Along each side of a plasma table's cutting bed, a long floor-level member gathers the load of eight posts and passes it to three cross ties. Measured from the middle of its length, the ties are at 0 and ±1490 mm, each 100 mm wide. The posts stand at ±61, ±724, ±846 and ±1509 mm, each with a foot of 30 mm across by 120 mm along, its middle 10 mm outward of the member's, and each brings up to 600 N with a full plate on the bed. The posts and ties are steel, and a plastic plug is pressed into each end of the member. Post tops meet a rail 3196 mm long. Slag falls close by. We need 80 a year.

The worst place is halfway between two ties, where two posts stand 122 mm apart. Taken as a simple span of 1490 mm, these two put 568 N on the tie 724 mm away, which makes 411 N m. The post beside the tie adds only a few percent.

I use 60 x 40 x 2 mild steel tube, laid flat. Its section modulus, with the rounded corners, is about 4900 mm³, so the stress is 84 N/mm², just over a third of yield. Alone it would sag nearly 4 mm. The posts tie it to the rail above, which shares the bending.

Laid flat, it offers 60 mm of width under a 30 mm post. That leaves 25 mm on the inner side, room for the weld and for some error in placing. On the outer side it leaves 5 mm, 4 mm of which is the rounded corner: enough for a 2 mm weld, but a post must not be set further out. It is sawn to 3196 mm, as long as the rail above. There are no holes, so nothing weakens the span.

The part in build123d (millimetres):

```python
"""Sill."""

from collections import namedtuple
from build123d import *

UNDER = (Align.CENTER, Align.CENTER, Align.MAX)
PITCH = {3: 0.5, 4: 0.7, 5: 0.8, 6: 1, 8: 1, 10: 1, 12: 1, 16: 2, 20: 1, 36: 1.5, 40: 1.5}
Tube = namedtuple("Tube", "axis w h wall length")  # w lies along the next axis, h along the one after
PAN_Y = 1598
SILL = Tube("Y", 40, 60, 2, 2 * PAN_Y)


def facing(spot, along):
    """The place of a hole or screw that enters at spot and runs that way."""
    return Plane(origin=spot, z_dir=-Vector(along)).location


def drill(sets):
    for holes in sets:
        with Locations(*[facing(s, holes.along) for s in holes.spots]):
            if holes.sink:
                CounterSinkHole(holes.d / 2, holes.sink / 2, holes.depth + 0.5, 90)
            elif holes.blind:
                Cylinder(holes.d / 2, holes.depth, align=UNDER, mode=Mode.SUBTRACT)
                Cylinder((holes.d - PITCH[holes.d]) / 2, holes.depth + 2 * PITCH[holes.d], align=UNDER, mode=Mode.SUBTRACT)
            else:
                Cylinder(holes.d / 2, holes.depth + 0.5, align=UNDER, mode=Mode.SUBTRACT)


tube = SILL
holes = ()

with BuildPart() as piece:
    with BuildSketch({"X": Plane.YZ, "Y": Plane.ZX, "Z": Plane.XY}[tube.axis]):
        RectangleRounded(tube.w, tube.h, 2 * tube.wall)
        RectangleRounded(tube.w - 2 * tube.wall, tube.h - 2 * tube.wall, tube.wall, mode=Mode.SUBTRACT)
    extrude(amount=tube.length / 2, both=True)
    drill(holes)

result = piece.part
```
